At the end of a robot's forearm, this part carries the bending wrist from one side. The datum is the point where the wrist's axis crosses the forearm's. The forearm is a carbon tube, 32 mm outside, ending 38 mm short of the datum. The wrist servo's output faces outward, 32 mm to the right: 34 mm across, with six M4 threads on a 24 mm circle. The wrist's housing, 58 mm wide and rounded to 33.5 mm about its axis, swings 90° each way. A 4 mm cable leaves the tube downward and enters the servo through its centre. The wrist's load is 13.5 N m at its axis and 70 N of weight, in any roll position. We need one a year.

A joint between socket and cheek would sit where bending is highest, so both are milled from one piece of 6061-T6.

The socket takes 30 mm of tube with a glue gap of 0.1 mm all round, and two M4 screws pin it. It ends 36 mm from the wrist's axis, 2.5 mm clear of the swinging housing. The cheek is 12 mm thick and starts 31 mm from the centre line, 2 mm outside the housing.

With the forearm rolled so that the cheek bends across its thickness, the 34 mm neck sees 16 N m / 816 mm³ = 20 MPa. A 5.5 mm fillet eases the root.

A recess outside thins the cheek to a web under the servo's six screws, and a shallow seat inside centres the output. A 12 mm port below and a 10 mm eye pass the cable.

CAD program (build123d, mm):

```python
"""Wrist yoke. z runs along the forearm's axis toward the wrist, x to the left, y up; the brief's datum lies at z = 300."""

from functools import cache
from math import cos, radians, sin, tan
from build123d import *

CLEARANCE = {3: 3.4, 4: 4.5, 5: 5.5, 6: 6.6, 8: 9.0}  # ISO 273 medium
LEAD_IN = 0.5
GLUE = 0.2
DOWN = (0, 0, -1)
PLUS_X = (1, 0, 0)
MINUS_X = (-1, 0, 0)
MINUS_Y = (0, -1, 0)


def circle(pcd, count, z, start=0):
    """Points of a bolt circle about Z."""
    return [(pcd / 2 * cos(a := radians(start + 360 * k / count)), pcd / 2 * sin(a), z) for k in range(count)]


ARM_TUBE = 32
FOREARM = 300
PILOT_DEPTH = 1
YOKE_D, YOKE_Z0, YOKE_SEAT, YOKE_Z1, YOKE_X, YOKE_R, YOKE_NECK, YOKE_RECESS = 48, 232, 262, 264, (-43, -31), 29, 34, 34
YOKE_WEB, YOKE_ROOT, YOKE_EYE, YOKE_PORT, YOKE_PORT_Z, YOKE_PINS = 7, 5.5, 10, 12, 250, (241, 254)
BEND_SERVO = (62, 64, 34, 7, (54, 8), 24, 4)


def facing(way, points):
    """Places at these points whose Z looks that way: out of a hole, or along a screw from tip to head."""
    return [Plane(p, z_dir=way).location for p in points]


def slab(outline, z0, z1, plane=Plane.XY, mode=Mode.ADD):
    """Extrudes a sketch, or a list of corners, from z0 to z1 of that plane."""
    with BuildSketch(plane.offset(z0)) as face:
        Polygon(*outline, align=None) if isinstance(outline, list) else add(outline)
    extrude(face.sketch, z1 - z0, dir=plane.z_dir, mode=mode)


def fillet_at(sketch, points, radius):
    """The sketch's corners nearest to these points, rounded."""
    fillet([sketch.vertices().sort_by_distance((*p, 0))[0] for p in points], radius)


def drilled(way, points, d, depth):
    with Locations(*facing(way, points)):
        Cylinder(d / 2, depth, align=(Align.CENTER, Align.CENTER, Align.MAX), mode=Mode.SUBTRACT)


def mouth(way, points, d, size=LEAD_IN):
    """A 45 degree chamfer at the mouth of a hole."""
    with Locations(*facing(way, points)):
        Cone(d / 2, d / 2 + size, size, align=(Align.CENTER, Align.CENTER, Align.MAX), mode=Mode.SUBTRACT)


def seat(way, points, d, depth):
    drilled(way, points, d, depth)
    mouth(way, points, d)


def across(points, x, z=0):
    """Points of a bolt circle, turned to lie about X."""
    return [(x, p[1], z + p[0]) for p in points]


YOKE_BOLTS = across(circle(BEND_SERVO[5], 6, 0, 30), YOKE_X[1] - YOKE_WEB, FOREARM)


def yoke_profile():
    """Seen from above: the socket, and the cheek that stands on from its side."""
    (outer, inner), end = YOKE_X, FOREARM + YOKE_R
    with BuildSketch() as outline:
        Polygon((YOKE_D / 2, YOKE_Z0), (YOKE_D / 2, YOKE_Z1), (inner, YOKE_Z1), (inner, end), (outer, end), (outer, YOKE_Z1), (-YOKE_D / 2, YOKE_Z0 + 10), (-YOKE_D / 2, YOKE_Z0), align=None)
        fillet_at(outline, [(inner, YOKE_Z1), (-YOKE_D / 2, YOKE_Z0 + 10)], YOKE_ROOT)
    return outline.sketch


def yoke_cheek():
    """Seen along the wrist's axis: an octagon on a neck."""
    flat, neck = YOKE_R * tan(radians(22.5)), YOKE_NECK / 2
    waist = FOREARM - flat - YOKE_R + neck
    half = [(neck, YOKE_Z0), (neck, waist), (YOKE_R, FOREARM - flat), (YOKE_R, FOREARM + flat), (flat, FOREARM + YOKE_R)]
    with BuildSketch() as outline:
        Polygon(*half, *[(-y, z) for y, z in reversed(half)], align=None)
        fillet_at(outline, [(neck, waist), (-neck, waist)], 10.5)
        fillet_at(outline, [(side * y, z) for y, z in half[2:] for side in (1, -1)], 4)
    return outline.sketch


def yoke_socket():
    """Seen along the forearm."""
    with BuildSketch() as outline:
        Circle(YOKE_D / 2)
        Rectangle(-YOKE_X[0], YOKE_NECK, align=(Align.MAX, Align.CENTER))
        fillet(outline.vertices().filter_by(lambda v: YOKE_X[0] + 1 < v.X < 0), 10.5)
    return outline.sketch


@cache
def make_wrist_yoke():
    """One piece of aluminium from the tube to the bend servo's flange, which is screwed straight to it."""
    outer, inner = YOKE_X
    with BuildPart() as yoke:
        slab(yoke_socket(), YOKE_Z0, YOKE_Z1)
        slab(yoke_cheek(), outer, inner + YOKE_ROOT, Plane.YZ)
        slab(yoke_profile(), -YOKE_R, YOKE_R, Plane.XZ, Mode.INTERSECT)
        seat(DOWN, [(0, 0, YOKE_Z0)], ARM_TUBE + GLUE, YOKE_SEAT - YOKE_Z0)
        drilled(MINUS_Y, [(0, -YOKE_D / 2, YOKE_PORT_Z)], YOKE_PORT, YOKE_D / 2)  # the cable leaves downward
        drilled(PLUS_X, [(YOKE_D / 2, 0, z) for z in YOKE_PINS], 4, YOKE_D / 2)
        drilled(MINUS_X, [(outer, 0, FOREARM)], YOKE_RECESS, inner - YOKE_WEB - outer)
        seat(PLUS_X, [(inner, 0, FOREARM)], BEND_SERVO[2], PILOT_DEPTH)
        drilled(MINUS_X, [(inner - YOKE_WEB, 0, FOREARM)], YOKE_EYE, YOKE_WEB)
        drilled(MINUS_X, YOKE_BOLTS, CLEARANCE[4], YOKE_WEB)
    return yoke.part


result = make_wrist_yoke()
```
